A self-levelling measuring instrument has a fixed base tub and a stage that leans up to 3.1° above it; this ring finishes the tub's top edge and forms the outer side of the slot between them. Heights count from the tub's top edge. The tub is 93.3 mm in outer radius there, with a rebate of 91.1 mm radius going 3 mm down. The stage's rim is a ball zone of 89 mm radius, centred 4.7 mm up on the axis. A foam band, 6.5 mm high and 1.2 mm thick, must be carried against it. At full lean a conical cover comes down from above: its underside then stands at 4.2 mm at 88.1 mm radius, and rises to 9.2 mm at 93.6 mm. Nothing may touch it. The ring is seen, and lives in site dust and splashes. 2,000 are needed a year.

The ring has to sit close to a moving ball and stay out of a cone's way, so its section follows from those two. It is moulded in PC-ABS, like a visible cover.

The lip has a radius of 89.7 mm. That leaves 0.7 mm to the ball, and squeezes the 1.2 mm foam there. The bore is 7.2 mm high, so the whole band has a wall to stick to, and it opens downwards by 0.1 mm as draft.

The top ends 4.5 mm above the tub, and the outside slopes in from 93.25 to 90.4 mm. At full lean the cover's cone still passes the lip's inner edge by about 0.9 mm.

Below, a spigot of 90.95 mm radius enters the rebate with 0.15 mm all round for adhesive. It stops 0.3 mm short of the floor, so the shoulder on the tub's edge sets the height. The section at that shoulder is 3.5 mm thick, which makes it the slowest part to cool.

CAD program (FreeCAD, mm):

```python
"""Lower ring. The tub's top edge, from which the brief counts heights, lies at z = 41.3."""

import FreeCAD as App
import Part
from FreeCAD import Vector

BODY_R = 93.3
TUB_TOP = 41.3
TUB_REBATE_R, TUB_REBATE_Z = 91.1, 38.3
LIP_R = 89.7
LIP_Z = 45.8


def turn(points):
    """Revolves the half section (r, z) about Z."""
    corners = [Vector(r, 0, z) for r, z in points]
    section = Part.Face(Part.makePolygon(corners + corners[:1]))
    return section.revolve(Vector(0, 0, 0), Vector(0, 0, 1), 360)


spigot = TUB_REBATE_R - 0.15
result = turn([
    (LIP_R + 0.1, TUB_REBATE_Z + 0.3),
    (spigot, TUB_REBATE_Z + 0.3),
    (spigot, TUB_TOP),
    (BODY_R, TUB_TOP),
    (BODY_R - 0.05, TUB_TOP + 1.2),
    (LIP_R + 0.7, LIP_Z),
    (LIP_R, LIP_Z),
])

Part.show(result)
```
